- Job: carries a hose timer's water valve below and its clockwork above, and joins tap to hose.
- Datum: port axis (x) crossing the dial's axis (z).
- Outlet toward −x: male 3/4-11.5 NH thread, major at most 26.99 mm, pitch 2.209 mm. Inlet toward +x: an ABS spigot with a 19.7 mm nose must join it, watertight and for good.
- Valve axis at x = −9. A diaphragm closes upward on a 12 mm seat at z = −10.5; its rim, 26 to 30 mm across, is clamped at z = −10.2 by a cap with screws at x = −9 ± 8.5, y = ±16.
- A 2 mm rod with a 2 × 1.5 O-ring passes up to a sleeve seated at z = 10, with screws at y = ±16. The sleeve's register reaches 0.8 mm down into the O-ring's gland and closes it. All six screws are 2.9 mm tapping screws.
- A turning lug, radius 23.6 to 26.5 mm and above z = 12.7, must be stopped at +y against 120 N. It hangs from the turning head, whose flat underside at z = 15.7 must be caught if someone leans on the dial.
- The dial's rim, 62 mm across, turns at z = 18.3 and needs a fixed mark to read against.
- A bottom cover meets the body at z = −16. Its recess, 60 mm across and 2 mm deep, laps over the body's lower lip, and its 2.5 mm drain lies at x = 13, y = 13.
- Water to 8 bar; sun and spray.
- 200,000 a year.

One moulding can hold the valve, both ports and the clock's seat if it parts on the port axis. The two halves then form the outlet thread without an unscrewing tool, and slides core the bores. I use black ABS, which welds to a spigot of the same plastic and whose pigment shields it from the sun.

A 2 mm deck, hollow on both sides, separates water from clockwork. Below it, a ring chamber 25 mm across surrounds the seat. Its wall is about 3.6 mm thick at the clamping face, so 8 bar gives 0.8 × 12.5 / 3.6 = 2.8 MPa. The seat stands 0.3 mm proud of that face, and the diaphragm's pad is moulded 0.3 mm below its rim to match, so it lies on the seat unstrained.

The end stop is a hollow box joined to the outer wall, which stiffens it without a thick lump. Four curved ribs catch the turning head if someone leans on the dial. The pointer rises beside the dial's rim, and a 2.5 mm hole drains spray through the deck.

The model, in FreeCAD:

```python
"""Body. Origin: where the port axis crosses the dial's axis. It parts on the plane z = 0."""

import FreeCAD as App
import Part
from FreeCAD import Vector
from math import cos, radians, sin, tan

WALL, DRAFT = 2, 0.6
SLOPE = tan(radians(DRAFT))
PITCH, THREAD_FLAT = 25.4 / 11.5, 0.3
MALE_MAJOR, MALE_MINOR = 26.9, 24.1
BODY_R, RIM_R, BODY_UP, BODY_DOWN = 31, 30.8, 17.5, 16
ROOM_R = RIM_R - WALL
OUTLET_END, THREAD_END, NECK_D, COLLAR_L, PILOT_L = 50, 36, 23, 1.9, 2.4
INLET_END, INLET_D, INLET_RIB_H, INLET_RIB_W = 37, 24, 1.2, 2
POINTER_X, POINTER_W, POINTER_TOP = 34, 7.5, 25
ARROW_L, ARROW_W, ARROW_HEAD_L, ARROW_HEAD_W, ARROW_RISE = 19.5, 3.8, 6, 6.8, 0.4
TUBE_D, INLET_BORE, OUTLET_BORE, MOUTH_D = 17.5, 12.8, 11.6, 19
SOCKET_D, SOCKET_DEPTH = 20, 6
PAD_Z, ROOF_Z, SEAT_Z, FACE_Z = 10, 6, -10.5, -10.2
SEAT_BORE, SEAT_D, CHAMBER_D, CHAMBER_WALL, WINDOW_W = 12, 15.4, 25, 3.7, 11
BOSS_D = 6.2
PILOT_D = 2.4
CAP_SCREWS = [(x, y) for x in (-8.5, 8.5) for y in (-16, 16)]
FOOT_SCREW_Y = 16
FOOT_SCREWS = [(0, -FOOT_SCREW_Y), (0, FOOT_SCREW_Y)]
END_STOP_AT, END_STOP_HALF, END_STOP_R, REST_R, REST_HALF, REST_GAP, RIB_T = 90, 7, 23.6, 21, 25, 0.6, 1.5
DRAIN, DRAIN_D = (13, 13), 2.5  # lets spray out through deck and cover
COVER_H = 16
LAP_R = 29.8
LAP_H = 1.8
AXIS_Z = COVER_H + BODY_DOWN
SPIGOT_BORE = 15
SPIGOT_X = INLET_END - SOCKET_DEPTH
VALVE_X, VALVE_Z = -9, AXIS_Z + FACE_Z
SPRING_SEAT = -15.2
SPRING_L = 6
ROD_D = 2
ROD_L = 32
ROD_HOLE = 2.2
ROD_Z = VALVE_Z + SPRING_SEAT + SPRING_L
GLAND_W = 1.2
GLAND_H = 2
REGISTER = 0.8
BASE_Z = ROD_Z + ROD_L
NOTCH_DEPTH = 3.1

ORIGIN, X_AXIS, Z_AXIS = Vector(0, 0, 0), Vector(1, 0, 0), Vector(0, 0, 1)


def polygon_face(points):
    return Part.Face(Part.makePolygon(points + [points[0]]))


def peg(d, z0, z1, points=((VALVE_X, 0),)):
    """A drafted round, d across at z0, that narrows toward z1, at each of the points."""
    height = abs(z1 - z0)
    return [
        Part.makeCone(d / 2, d / 2 - SLOPE * height, height, Vector(x, y, z0), Vector(0, 0, z1 - z0))
        for x, y in points
    ]


def turned(*section):
    """A half section of (radius, height) points, revolved."""
    return polygon_face([Vector(r, 0, z) for r, z in section]).revolve(ORIGIN, Z_AXIS, 360)


def port(*section):
    """A half section of (x, radius) points, revolved about the port axis."""
    return polygon_face([Vector(x, r, 0) for x, r in section]).revolve(ORIGIN, X_AXIS, 360)


def polar(r, angle):
    return r * cos(radians(angle)), r * sin(radians(angle))


def wedge(angle, half, height):
    """A wedge from the dial's axis, `half` degrees to each side of `angle`, with both sides drafted."""
    corners = [ORIGIN, Vector(*polar(2 * BODY_R, angle - half), 0), Vector(*polar(2 * BODY_R, angle + half), 0)]
    shift = SLOPE * height / sin(radians(half))
    return polygon_face(corners).extrude(Vector(*polar(shift, angle), height))


def hose_thread(major, minor, start, turns):
    """The 60 degree ridge of a right-hand hose thread, a turn at a time from the height `start` up."""
    inner = minor / 2 - 0.2
    half = THREAD_FLAT / 2 + (major / 2 - inner) * tan(radians(30))
    lead = Part.Wire(Part.makeHelix(PITCH, PITCH, major / 2))
    profile = Part.makePolygon([
        Vector(major / 2, 0, -THREAD_FLAT / 2),
        Vector(inner, 0, -half),
        Vector(inner, 0, half),
        Vector(major / 2, 0, THREAD_FLAT / 2),
        Vector(major / 2, 0, -THREAD_FLAT / 2),
    ])
    turn = lead.makePipeShell([profile], True, True)
    return [turn.translated(Vector(0, 0, start + k * PITCH)) for k in range(turns)]


def inlet_bore():
    return port((-0.5, 0), (-0.5, INLET_BORE / 2 - 0.3), (SPIGOT_X - 5, INLET_BORE / 2), (SPIGOT_X, SPIGOT_BORE / 2),
                (SPIGOT_X, SOCKET_D / 2 - SLOPE * SOCKET_DEPTH), (INLET_END, SOCKET_D / 2), (INLET_END, 0))


def outlet_bore():
    return port((VALVE_X, 0), (VALVE_X, OUTLET_BORE / 2 - 0.25), (3 - BODY_R, OUTLET_BORE / 2), (-1 - BODY_R, MOUTH_D / 2 - 0.2),
                (-OUTLET_END, MOUTH_D / 2), (-OUTLET_END, 0))


crest, root, length = MALE_MAJOR / 2, MALE_MINOR / 2, OUTLET_END - THREAD_END
outlet = turned((0, 0), (crest - 0.5, 0), (crest - 0.1, 0.4), (crest - 0.1, COLLAR_L), (root, COLLAR_L + 0.7),
                (root, length - 0.4), (root - 0.4, length), (0, length))
for turn in hose_thread(MALE_MAJOR, MALE_MINOR, PITCH / 2, 5):
    outlet = outlet.fuse(turn)
outlet = outlet.cut(
    turned((crest + 1, length - PILOT_L - 1.8), (crest + 1, length), (root + 0.05, length), (root + 0.05, length - PILOT_L))
)
outlet.Placement = App.Placement(
    Vector(-THREAD_END, 0, 0), App.Rotation(Vector(0, 1, 0), Vector(0, 0, -1), Vector(-1, 0, 0), "ZXY")
)

tail, neck, barb, shaft = ARROW_L / 2, ARROW_HEAD_L - ARROW_L / 2, ARROW_HEAD_W / 2, ARROW_W / 2
face = BODY_R + ARROW_RISE
arrow_outline = [(-tail, 0), (neck, -barb), (neck + 0.1, -shaft), (tail, -shaft), (tail + 0.1, 0), (tail, shaft),
                 (neck + 0.1, shaft), (neck, barb)]
arrow = (
    polygon_face([Vector(x, 0, z) for x, z in arrow_outline])
    .extrude(Vector(0, -(BODY_R + 1), 0))
    .common(turned((ROOM_R, -5), (face - 0.1, -5), (face, 0), (face - 0.1, 5), (ROOM_R, 5)))
)

half = POINTER_W / 2
pointer_outline = [(-half - 0.2, 0), (half + 0.2, 0), (half, BODY_UP + 1.5), (0.3, POINTER_TOP), (-0.3, POINTER_TOP),
                   (-half, BODY_UP + 1.5)]
pointer_ring = turned((ROOM_R, 0), (POINTER_X + 0.2, 0), (POINTER_X, BODY_UP), (POINTER_X - 0.7, POINTER_TOP),
                      (BODY_R + 0.5, POINTER_TOP), (BODY_R + 0.4, BODY_UP), (ROOM_R, BODY_UP))
pointer = (
    polygon_face([Vector(ROOM_R, y, z) for y, z in pointer_outline])
    .extrude(Vector(POINTER_X - ROOM_R + 1, 0, 0))
    .common(pointer_ring.rotated(ORIGIN, Z_AXIS, 180))  # keeps the ring's seam off the pointer
)

bottom = -BODY_DOWN - LAP_H
body = (
    turned((0, bottom), (LAP_R, bottom), (LAP_R, -BODY_DOWN), (RIM_R, -BODY_DOWN), (BODY_R, 0), (RIM_R, BODY_UP), (0, BODY_UP))
    .fuse(port((-THREAD_END, 0), (-THREAD_END, NECK_D / 2), (0, NECK_D / 2), (0, INLET_D / 2), (INLET_END, INLET_D / 2), (INLET_END, 0)))
    .fuse(outlet)
)

rib_foot, rib_top = INLET_D / 2 - 0.6, INLET_D / 2 + INLET_RIB_H
rib_half = INLET_RIB_W / 2
rib_top_half = rib_half - (rib_top - rib_foot) / tan(radians(80))
rib = polygon_face([
    Vector(INLET_END, rib_foot, -rib_half),
    Vector(INLET_END, rib_top, -rib_top_half),
    Vector(INLET_END, rib_top, rib_top_half),
    Vector(INLET_END, rib_foot, rib_half),
]).extrude(Vector(-INLET_D / 2, 0, 0))
for angle in (0, 90, 180, 270):
    body = body.fuse(rib.rotated(ORIGIN, X_AXIS, angle))
body = body.fuse(arrow).fuse(pointer)

for end, deck in ((BODY_UP, WALL / 2), (bottom, -WALL / 2)):  # hollow on both sides of a deck
    room = turned((0, end), (0, deck), (ROOM_R - 0.2, deck), (ROOM_R, end))
    deck_face = min(room.Faces, key=lambda f: abs(f.CenterOfMass.z - deck))
    body = body.cut(room.makeFillet(0.6, deck_face.Edges))

# ring chamber, seat and the cap's bosses
cap_screws = [(VALVE_X + x, y) for x, y in CAP_SCREWS]
body = (
    body.fuse(peg(CHAMBER_D + 2 * CHAMBER_WALL, 0, FACE_Z))
    .cut(peg(CHAMBER_D, FACE_Z, -WALL / 2))
    .fuse(peg(SEAT_D, 0, SEAT_Z))
    .fuse(peg(SEAT_BORE + 2 * WALL, 0, PAD_Z))
    .fuse(peg(BOSS_D, 0, FACE_Z, cap_screws))
    .cut(peg(PILOT_D, FACE_Z, -0.7, cap_screws))
    .fuse(port((-ROOM_R - 0.3, 0), (-ROOM_R - 0.3, TUBE_D / 2), (ROOM_R + 0.3, TUBE_D / 2), (ROOM_R + 0.3, 0)))
    .fuse(peg(BOSS_D, 0, PAD_Z, FOOT_SCREWS))
    .cut(peg(PILOT_D, PAD_Z, 1.5, FOOT_SCREWS))
)

# the dial's boxed end stop, and four rests that bear the turning head when the dial is pushed
rest_h = BASE_Z + NOTCH_DEPTH - REST_GAP - AXIS_Z
lean = SLOPE * rest_h
stop_in, stop_out, pocket_r = END_STOP_R - 0.2, ROOM_R + 0.8, END_STOP_R + RIB_T
stop_half, pocket_half = END_STOP_HALF + 0.3, END_STOP_HALF - 3.5
end_stop = wedge(END_STOP_AT, stop_half, rest_h).common(
    turned((stop_in, 0), (stop_out, 0), (stop_out, rest_h), (stop_in + lean, rest_h))
)

# the pocket widens upward, with a conical round in each inner corner
pocket_out = stop_out + 1
pocket_section = [(pocket_r, 0), (pocket_out, 0), (pocket_out, rest_h), (pocket_r - lean, rest_h)]
pocket = [
    polygon_face([Vector(*polar(r, END_STOP_AT - pocket_half), z) for r, z in pocket_section])
    .revolve(ORIGIN, Z_AXIS, 2 * pocket_half)
]
for sign in (1, -1):
    angle = END_STOP_AT + sign * pocket_half
    corner = Vector(*polar(pocket_r, angle), 0)
    above = corner + Vector(0, 0, rest_h)
    flank = polygon_face([corner, above, above + Vector(*polar(lean, angle + sign * 90), 0)])
    pocket.append(flank.extrude(Vector(*polar(pocket_out - pocket_r, angle), 0)))
    pocket.append(flank.revolve(corner, Vector(0, 0, sign), 90))
body = body.fuse(end_stop.cut(pocket))

rest = wedge(45, REST_HALF, rest_h).common(
    turned((REST_R, 0), (REST_R + RIB_T, 0), (REST_R + RIB_T - lean, rest_h), (REST_R + lean, rest_h))
)
for angle in (0, 90, 180, 270):
    body = body.fuse(rest.rotated(ORIGIN, Z_AXIS, angle))

# the window from the inlet to the ring chamber
window_in, window_out, window_lean = SEAT_D / 2 + 0.05, CHAMBER_D / 2 - 0.1, SLOPE * TUBE_D / 2
window_ring = turned((window_in, -TUBE_D / 2), (window_out, -TUBE_D / 2), (window_out - window_lean, 0), (window_in + window_lean, 0))
window = (
    polygon_face([
        Vector(0, -WINDOW_W / 2, -TUBE_D / 2),
        Vector(0, WINDOW_W / 2, -TUBE_D / 2),
        Vector(0, WINDOW_W / 2 - window_lean, 0),
        Vector(0, -WINDOW_W / 2 + window_lean, 0),
    ])
    .extrude(Vector(CHAMBER_D, 0, 0))
    .common(window_ring.rotated(ORIGIN, Z_AXIS, 180))
    .translated(Vector(VALVE_X, 0, 0))
)
body = body.cut(window).cut(inlet_bore()).cut(outlet_bore()).cut(peg(SEAT_BORE, SEAT_Z, ROOF_Z))

# gland for a 2 x 1.5 O-ring
rod_hole_l, gland_l = PAD_Z - ROOF_Z + 1, GLAND_H + REGISTER
body = body.cut(Part.makeCylinder(ROD_HOLE / 2, rod_hole_l, Vector(VALVE_X, 0, PAD_Z - rod_hole_l)))
body = body.cut(Part.makeCylinder(ROD_D / 2 + GLAND_W, gland_l, Vector(VALVE_X, 0, PAD_Z - gland_l)))
body = body.cut(Part.makeCylinder(DRAIN_D / 2, POINTER_TOP - bottom, Vector(*DRAIN, bottom)))

result = body.removeSplitter()
Part.show(result)
```
